On a radial drilling machine, the arm slides on a column that turns about a fixed inner one. We need 120 turning columns a year. Heights are from the floor.
- The arm's 350 H7 barrel slides and clamps between 803 and 2070 mm, among chips and coolant.
- Bearings on the inner column: 320 mm outside from 772 to 800, and 150 mm from 1950 to 1974. Between them the inner column is 256 mm thick.
- Released, the column hangs 0.2 mm off its cone on a 240 mm plate spring, whose top is at 1933. Its load is set at 114 mm radius.
- Clamping presses the column down with 42 kN on a cone, 364 mm across at 690 and 324 at 765.
- The clamp stands at 2000 around a 60 mm stem and needs a room 292 mm across. A cap closes the top at 2100.
- An oil band is shrunk on the column's foot, on a 400 mm seat from 690 to 763. The slip ring's brushes are held by a post with an M10 thread, which stands at 2000, 100 mm from the axis.
- Drill thrust is 18 kN, up to 1.77 m from the axis. With 1 m of column free, lean stays under 1 mm per metre.

Stiffness decides the wall. The thrust bends the column with 18 kN x 1.77 m = 32 kN m. Even at the lower bearing, where the bore is 320 mm, the stress is only 32 kN m / 1260 cm³ = 25 MPa. With 350 mm outside and a 296 mm bore, 1 m of tube leans 32 kN m x 1 m / (120 GPa x 36 000 cm⁴) = 0.7 mm per metre. The same bore leaves the clamp 2 mm all round.

I cast it in GJL-300, because tube, cone and the floor under the clamp then come as one piece. The skin is induction-hardened and ground, since chips get between it and the barrel.

The column must drop 0.2 mm onto its cone, so both bearing seats slide on their outer rings, with 0.05 mm of play below and 0.02 above. The upper seat lies under the clamp's floor. Three M10 threads through that floor take the screws that set the plate spring from above. The floor also has an M16 thread, 32 mm deep, for the clamp lever's post.

The part in CadQuery (millimetres):

```python
"""Outer column."""

import cadquery as cq

RUN, TIGHT, SNUG = 0.05, 0.04, 0.012  # running fit, press fit, bearing seat: on the radius, so twice that on the diameter, save where halved
SINK = {4: 8, 5: 10, 6: 11, 8: 15, 10: 18, 12: 20}
COLUMN_D, COLUMN_BORE, COLUMN_TOP = 350, 296, 2100
CONE_LOW, CONE_HIGH = (182, 690), (162, 765)  # the clamping cone
BAND_SEAT = 400
LOWER_BEARING_Z = 772
WELL_Z = 2000
LEVER_ARM = 83
POST_ARM = 93
BRUSH_POST, SPRING_SCREWS, SPRING_TOP = (-100, 0), (114, 100, 360, 3), 1933  # screw circles: radius, start, angle, count
CAP_SCREWS = (161, 22.5, 360, 8)
CLAMP_SCREWS = [(-44, -15), (-44, 15)]

OUTER_COLUMN_SKIN = [(BAND_SEAT / 2 + TIGHT, CONE_LOW[1]), (BAND_SEAT / 2 + TIGHT, 763), (BAND_SEAT / 2 - 2, 765), (COLUMN_D / 2 - RUN, 772), (COLUMN_D / 2 - RUN, COLUMN_TOP - 3),
                     (COLUMN_D / 2 - 2, COLUMN_TOP)]
OUTER_COLUMN_WELL = [(COLUMN_BORE / 2, COLUMN_TOP), (COLUMN_BORE / 2, WELL_Z), (54, WELL_Z), (54, 1978), (68, 1978), (68, 1975), (75 + SNUG, 1975), (75 + SNUG, 1947), (77, 1945),
                     (104, 1945), (104, SPRING_TOP), (COLUMN_BORE / 2, SPRING_TOP), (COLUMN_BORE / 2, 807), (152, 801), (160 + RUN / 2, 801), (160 + RUN / 2, LOWER_BEARING_Z), (CONE_HIGH[0], 770),
                     CONE_HIGH, CONE_LOW]  # it slides on both outer rings as it is clamped

top = cq.Workplane("XY", origin=(0, 0, COLUMN_TOP))
well = cq.Workplane("XY", origin=(0, 0, WELL_Z))

column = (
    cq.Workplane("XZ")
    .polyline(OUTER_COLUMN_SKIN + OUTER_COLUMN_WELL)
    .close()
    .revolve(360, (0, 0, 0), (0, 1, 0))
)
column = column.copyWorkplane(top).polarArray(*CAP_SCREWS).hole(10, 22)
column = (
    column.copyWorkplane(well)
    .pushPoints([(x, y - LEVER_ARM) for x, y in CLAMP_SCREWS] + [BRUSH_POST])
    .hole(10, 20)
)
column = column.copyWorkplane(well).pushPoints([(0, POST_ARM)]).hole(16, 36)
column = (
    column.copyWorkplane(well)
    .polarArray(*SPRING_SCREWS)
    .cboreHole(10, SINK[10], WELL_Z - SPRING_TOP - 25, WELL_Z - SPRING_TOP)
)

result = column
```
